On a petrol-driven mower an alternator stands on the deck's hood and is driven by a V-belt from the engine, 300 mm behind it. Design what holds it and lets the belt be tightened.

Datum: the alternator pulley's axis.
- Two ears, 22 mm wide and with M8 threads, 72 mm above and 72 mm below, lie flat against the part.
- A neck 48 mm across and the 78 mm pulley stand out past the ears. The alternator is fitted sideways with its pulley already on.
- The hood, 3 mm mild steel, is 85 mm below.
- The pulley must move at least 12 mm each way along the belt.
- Belt pull: 250 N rearward, 24 mm outside the ears' faces, with engine vibration. The alternator and its pulley weigh 3.9 kg.
- Two hundred a year are needed.

Swinging the alternator about its lower ear tightens the belt with two bolts and no extra arm. So the plate has a 9 mm hole 72 mm below the axis, and a curved 9 mm slot round that hole at 144 mm radius. The slot allows 12° each way, which moves the pulley 72 × sin 12° = 15 mm.

The plate is a C, open toward the engine. Its opening is 114 mm high, so the 78 mm pulley passes through when the alternator is put in.

The upright of the C is 38 mm wide. The belt's 250 N at 85 mm height makes at most 21 N m there, or 15 MPa in 6 mm steel. The belt also runs 21 mm outside the plate's middle, and twists it with 5.3 N m. If the upper arm took all of that, it would bend at 42 MPa beside the slot, where 21 mm of its height is left. Both are low for S235.

Sideways the plate is weaker: each g of shaking on the alternator's 3.9 kg makes up to 3.3 N m, or 14 MPa across the upright. How hard it shakes there isn't known, so the first mower must be run through all its engine speeds. If the alternator sways, a rib of 6 x 30 mm is welded to the upright's front edge, on the alternator's side, and down to the hood. The model doesn't have this rib yet.

A foot 145 mm long gives the weld to the hood its length. The lower ear ends 2 mm above the hood, and a 3 mm fillet under it would reach 1 mm too high for the ear to lie flat. So on the alternator's side the weld leaves out 30 mm, centred under the pivot hole. That side keeps 30 mm of weld behind the gap and 85 mm in front of it, and the other side is welded along all 145 mm.

It is laser-cut from S235, tumbled, welded on and powder-coated with the deck.

CAD program (CadQuery, mm):

```python
"""Alternator bracket. A cradle with the pivot below and the tightening slot above."""

import math
import cadquery as cq

THICK = 6
HOOD_TOP = 418
ALTERNATOR = (552, 503)
ALTERNATOR_EAR = 72
ALTERNATOR_SWING = 12


def outline(points):
    """A plate through points (x, y) or (x, y, corner radius)."""
    plate = cq.Workplane("XY").polyline([p[:2] for p in points]).close().extrude(THICK / 2, both=True)
    for x, y, radius in (p for p in points if len(p) == 3):
        plate = plate.edges(cq.selectors.NearestToPointSelector((x, y, 0))).fillet(radius)
    return plate


foot, ear = HOOD_TOP - ALTERNATOR[1], ALTERNATOR_EAR
bracket = outline([(-45, foot), (100, foot), (100, 40, 20), (55, ear + 15, 20), (-46, ear + 15, 8), (-46, ear - 15, 8), (20, ear - 15, 20), (62, 25, 30), (62, -25, 30),
                   (20, 15 - ear, 20), (-35, 15 - ear, 8)])

# on the alternator's side, the foot's weld leaves out 30 mm under this, for the ear
pivot = cq.Workplane("XY").center(0, -ear).circle(9 / 2).extrude(THICK, both=True)

# the slot's arc is drawn about the pivot
swing = math.radians(ALTERNATOR_SWING)
s, c = math.sin(swing), math.cos(swing)
middle, inner, outer = 2 * ear, 2 * ear - 9 / 2, 2 * ear + 9 / 2
slot = (
    cq.Workplane("XY")
    .center(0, -ear)
    .moveTo(-outer * s, outer * c)
    .threePointArc((0, outer), (outer * s, outer * c))
    .threePointArc((middle * s + 9 / 2 * c, middle * c - 9 / 2 * s), (inner * s, inner * c))
    .threePointArc((0, inner), (-inner * s, inner * c))
    .threePointArc((-middle * s - 9 / 2 * c, middle * c - 9 / 2 * s), (-outer * s, outer * c))
    .close()
    .extrude(THICK, both=True)
)

result = bracket.cut(pivot).cut(slot)
```
